This is the watertight tub of a robot mower's drive unit, 1,500 a year, hosed from outside. Datum: x from the centreline, y forward of the axle, z above ground.

Sides (y/z): steel plates at x ±215 take M6 screws at 122/215, 0/97, 0/268 and four on a 116 mm circle, at 45°, round 0/175, where an 83.9 mm axle spigot with O-ring enters. Each wheel carries 270 N, 88 mm outside that face.

Inside (x/y): battery 220 x 160 x 204, 11 kg, centre 0/−134, base z 96; strap screws ±130/−174 and ±130/−94, z 132.5; contactor screws 0/±31, z 104.5; boards 92 deep, centred y 92, 196 wide at x 0, 80 wide at ±143, holes 5 from the edges.

Front wall, z 235: 24 mm socket at x −60, 12 mm vent at 60. A lid closes on 4 mm sponge cord near z 290.

The tub must stay tight while it helps to carry the wheels. I mould it in PP-GF30, 3.5 mm thick with 1.5° draft; slides form the side and front openings.

- The wheel load tips each side plate with 270 x 88 = 23.8 N m. The bosses at z 97 and 268 are 171 mm apart and take it as 139 N, close to the stiff floor and flange.
- A collar with an 84.4 mm bore guides the spigot, and its wide mouth leads the O-ring in.
- The side bosses have 8 mm holes, 16 mm deep, for common M6 inserts for plastics. A 7 mm hole would be 1 mm too tight, and the insert would split its boss. These inserts also need about 3.3 mm of wall round them: the 15 mm bosses leave 3.5 mm, where 13 mm would leave only 2.5 mm.
- Three floor ribs carry the battery, and two taller ones locate it fore and aft with about 0.5 mm clearance.
- The tall strap posts are cored from below to avoid thick plastic. A 3 mm web keeps them closed.
- Two ribs support the main board when plugs are pushed in.
- The rim's groove is 2.7 mm deep, so the closed lid squeezes the cord by a third. Eighteen screws hold it down.

The model, in CadQuery:

```python
"""Tub."""

import math
import cadquery as cq

WALL = 3.5
DRAFT = 1.5
ROOT_ROUND = 1
BIG, SMALL = (4.8, 3.8, 9.5, 5.4), (2.9, 2.3, 6, 3.3)  # screws for plastics: diameter, pilot hole, boss, clearance hole
SIDES = (-1, 1)
WHEEL_R = 175
AXLE_X = 220  # the side plates' outer face
TUB_PLAN, TUB_ROUND, TUB_Z = ((152, -232), (152, -180), (200, -125), (200, 160)), 20, (85, 290)
TUB_SCREWS = ((50, -247), (140, -246), (178, -173), (215, -112), (215, -58), (215, 58), (215, 142), (150, 175), (50, 175))
TUB_FLOOR = TUB_Z[0] + WALL
FLANGE_W = 21
CORD = 4
CORD_RIB = 2.7
SIDE_T, SPIGOT, AXLE_PCD = 5, 84, 116
SIDE_BOSSES = ((122, 215), (0, 97), (0, 268))  # the last two lead the wheel's overhang into the tub's floor and flange
SPIGOT_PASS = SPIGOT + 1.6
PLATE_X = AXLE_X - SIDE_T
BATTERY, BATTERY_Y, BATTERY_Z = (220, 160, 204), -134, 96
STRAP_SCREW = (130, 40)
STRAP_BOSS = 44
CONTACTOR_EARS = 31
CONTACTOR_Z = TUB_FLOOR + 16
BOARD_DEPTH = 92
BOARD_INSET = 5
BOARD_BOSS = 8
MAIN_BOARD_W = 196
SMALL_BOARD_W = 80
TUB_BOARDS_Y, TUB_DRIVER_X, BOARD_RIBS = 92, 143, (-29, 33)  # two ribs back the main board where plugs are pushed in
SOCKET_AT, VENT_AT = (-60, 235), (60, 235)


def tan(degrees):
    return math.tan(math.radians(degrees))


def polar(radius, degrees):
    return radius * math.cos(math.radians(degrees)), radius * math.sin(math.radians(degrees))


def both(half):
    """A whole outline from its right half."""
    return [*half, *((-p[0], *p[1:]) for p in reversed(half) if p[0])]


def group(solids):
    """Several solids on one workplane."""
    return cq.Workplane().newObject(list(solids))


def outline(points, radii, level):
    """A flat wire at a level from its corners, with one radius for each."""
    spots, edges, ends = [cq.Vector(x, y, level) for x, y in points], [], []
    arcs = []
    for k, (p, r) in enumerate(zip(spots, radii)):
        a, b = (spots[k - 1] - p).normalized(), (spots[(k + 1) % len(spots)] - p).normalized()
        half = a.getAngle(b) / 2
        ends.append((p + a * (r / math.tan(half)), p + b * (r / math.tan(half))))
        arcs.append(p + (a + b).normalized() * (r / math.sin(half) - r))
    for k, r in enumerate(radii):
        edges.append(cq.Edge.makeLine(ends[k - 1][1], ends[k][0]))
        if r:
            edges.append(cq.Edge.makeThreePointArc(ends[k][0], arcs[k], ends[k][1]))
    return cq.Wire.assembleEdges(edges)


def grown(points, by):
    """The corners of an anticlockwise outline, moved out by so much."""
    spots, out = [cq.Vector(*p) for p in points], []
    for k, p in enumerate(spots):
        a, b = (cq.Vector(d.y, -d.x).normalized() for d in (p - spots[k - 1], spots[(k + 1) % len(spots)] - p))
        q = p + (a + b) * (by / (1 + a.dot(b)))
        out.append((q.x, q.y))
    return out


def drafted(points, radius, base, end, draft=DRAFT, grow=0):
    """An outline with round corners at the level base, grown by grow and drawn to the level end, narrowing by draft."""
    spots = [cq.Vector(*p) for p in points]
    turns = [(p - spots[k - 1]).cross(spots[(k + 1) % len(spots)] - p).z for k, p in enumerate(spots)]
    wires = [outline(grown(points, by), [radius and max(radius + math.copysign(1, t) * by, 0.5) for t in turns], level)
             for level, by in ((base, grow), (end, grow - abs(end - base) * tan(draft)))]
    return cq.Solid.makeLoft(wires, True)


def oblong(x0, x1, y0, y1):
    return [(x0, y0), (x1, y0), (x1, y1), (x0, y1)]


def sharp_edges(body, least=50):
    """The edges in a body's hollow corners, at which its faces turn by more than so many degrees."""
    shape, sides, found = body.val(), {}, []
    for face in shape.Faces():
        for edge in face.Edges():
            sides.setdefault(edge.hashCode(), (edge, []))[1].append(face)
    for edge, faces in sides.values():
        middle = edge.positionAt(0.5)
        a, b = (face.normalAt(middle) for face in (faces[0], faces[-1]))
        # a small step behind one face and before the other stays in the material only in a hollow corner
        if a.getAngle(b) > math.radians(least) and shape.isInside(middle + (a - b) * 0.01):
            found.append(edge)
    return body.newObject(found)


def ridge_round(wall, inset=0):
    """Where a wall turns, it is rounded with half its thickness inside and a wall more outside: the radius at a depth under a ridge."""
    return 1.5 * wall - inset


def hollow_round(wall):
    """And the radius in a hollow corner."""
    return 0.5 * wall


def pin(at, d, length, way=(0, 0, 1), draft=0.5):
    """A round post or core pin from at along way, which narrows by draft."""
    at, way = cq.Vector(*at), cq.Vector(*way)
    if draft:
        return cq.Solid.makeCone(d / 2, d / 2 - length * tan(draft), length, at, way)
    return cq.Solid.makeCylinder(d / 2, length, at, way)


def around(count, radius, start=0):
    return [polar(radius, start + 360 * k / count) for k in range(count)]


TUB_BOARDS = ((0, TUB_BOARDS_Y, MAIN_BOARD_W), *((s * TUB_DRIVER_X, TUB_BOARDS_Y, SMALL_BOARD_W) for s in SIDES))
SIDE_BOLTS = [(y, WHEEL_R + z) for y, z in around(4, AXLE_PCD / 2, 45)] + list(SIDE_BOSSES)
STRAP_SCREWS = [(s * STRAP_SCREW[0], BATTERY_Y + t * STRAP_SCREW[1], TUB_FLOOR + STRAP_BOSS) for s in SIDES for t in SIDES]
CONTACTOR_SCREWS = [(0, s * CONTACTOR_EARS, CONTACTOR_Z) for s in SIDES]
UNDER = (0, 0, -1)


def boss(end, length, way=(0, 0, 1), screw=BIG):
    """A screw boss from its free end to its root."""
    return pin(end, screw[2], length, way, draft=-1)


def pilot(end, depth, way=(0, 0, 1), screw=BIG):
    return pin(end, screw[1] + 0.1, depth, way)


def tray_form(plan, radius, z, wall, inset=0):
    form = drafted(both(plan), radius, z[1] + inset, z[0] + inset, DRAFT, inset * tan(DRAFT) - inset)
    return cq.Workplane(obj=form).faces("<Z").edges().fillet(ridge_round(wall, inset))


def tray(plan, radius, z, wall, screws):
    """An open box with a flange, a groove for a cord seal and screw bosses."""
    box = tray_form(plan, radius, z, wall).union(drafted(both(plan), radius, z[1], z[1] - wall, 3, FLANGE_W))
    box = sharp_edges(box).fillet(hollow_round(wall))
    box = box.union(drafted(both(plan), radius, z[1] - 1, z[1] + CORD_RIB, 3, CORD + 3))
    box = box.union(group([pin((x, y, z[1] - 15), BIG[2], 14, draft=-1) for x, y in both(screws)]
                          + [pin((x, y, z[1] - 1), BIG[2], CORD_RIB + 1, draft=2) for x, y in both(screws)]))
    box = sharp_edges(box).fillet(ROOT_ROUND)
    groove = drafted(both(plan), radius, z[1] + CORD_RIB + 1, z[1], 3, CORD + 1.2).cut(
        drafted(both(plan), radius, z[1] - 1, z[1] + CORD_RIB + 2, 3, 0.3))
    return (
        box.cut(groove)
        .cut(tray_form(plan, radius, z, wall, wall))
        .cut(drafted(both(plan), radius, z[1] + CORD_RIB + 1, z[1], 3, -1.8))
        .cut(group(pilot((x, y, z[1] + CORD_RIB), 16, UNDER) for x, y in both(screws)))
    )


def board_holes(width):
    return [(s * (width / 2 - BOARD_INSET), t * (BOARD_DEPTH / 2 - BOARD_INSET)) for s in SIDES for t in SIDES]


def board_posts(boards, floor):
    """Bosses for boards (x, y, width) on a floor, and their pilot holes."""
    spots = [(x + u, y + v, floor + BOARD_BOSS) for x, y, width in boards for u, v in board_holes(width)]
    return [boss(p, BOARD_BOSS + 1, UNDER, SMALL) for p in spots], [pilot(p, BOARD_BOSS + 0.6, UNDER, SMALL) for p in spots]


def tub_front_holes():
    return [pin((x, TUB_PLAN[-1][1] + 50, z), d + 1.4, 60, (0, -1, 0)) for (x, z), d in ((SOCKET_AT, 24), (VENT_AT, 12))]


posts, holes = board_posts(TUB_BOARDS, TUB_FLOOR)
room = tray_form(TUB_PLAN, TUB_ROUND, TUB_Z, WALL, WALL / 2).val()

tub = tray(TUB_PLAN, TUB_ROUND, TUB_Z, WALL, TUB_SCREWS)
for s in SIDES:  # the axle's collar, and bosses for the side plate
    tub = tub.union(group(pin((s * PLATE_X, y, z), d, 25, (-s, 0, 0), -1).cut(room)
                          for (y, z), d in [((0, WHEEL_R), SPIGOT + 7), *((p, 15) for p in SIDE_BOLTS)]))
tub = (
    tub
    .union(group(drafted(oblong(-BATTERY[0] / 2, BATTERY[0] / 2, y - 1.2, y + 1.2), 0, TUB_FLOOR - 1, BATTERY_Z, 1)
                 for y in (BATTERY_Y - 60, BATTERY_Y, BATTERY_Y + 60)))
    .union(group(drafted(oblong(-80, 80, y - 1.4, y + 1.4), 0, TUB_FLOOR - 1, BATTERY_Z + 10, 1)
                 for y in [BATTERY_Y + s * (BATTERY[1] / 2 + 1.7) for s in SIDES]))
    .union(group(drafted(oblong(-50, 60, TUB_BOARDS_Y + y - 1.2, TUB_BOARDS_Y + y + 1.2), 0, TUB_FLOOR - 1, TUB_FLOOR + BOARD_BOSS - 0.1, 1)
                 for y in BOARD_RIBS))
    .union(group([*posts, *(boss(p, p[2] - TUB_FLOOR + 1, UNDER) for p in (*STRAP_SCREWS, *CONTACTOR_SCREWS))]))
)
tub = (
    sharp_edges(tub)
    .filter(lambda e: TUB_Z[0] <= e.positionAt(0.5).z <= SIDE_BOSSES[2][1] + 8)
    .fillet(ROOT_ROUND)
)
for s in SIDES:
    tub = tub.cut(group([pin((s * PLATE_X, 0, WHEEL_R), SPIGOT + 0.4, 25, (-s, 0, 0), 0.5),
                         *(pin((s * PLATE_X, y, z), 8, 16, (-s, 0, 0), 0) for y, z in SIDE_BOLTS)]))
    tub = tub.cut(pin((s * PLATE_X, 0, WHEEL_R), SPIGOT_PASS, 3, (-s, 0, 0), 20))  # lead-in for the O-ring
tub = (
    tub
    .cut(group([*holes, *(pilot(p, 16, UNDER) for p in (*STRAP_SCREWS, *CONTACTOR_SCREWS))]))
    .cut(group(pin((x, y, TUB_Z[0]), 6, z - TUB_Z[0] - 19, draft=1) for x, y, z in STRAP_SCREWS))
    .cut(group(tub_front_holes()))
)

result = tub
```
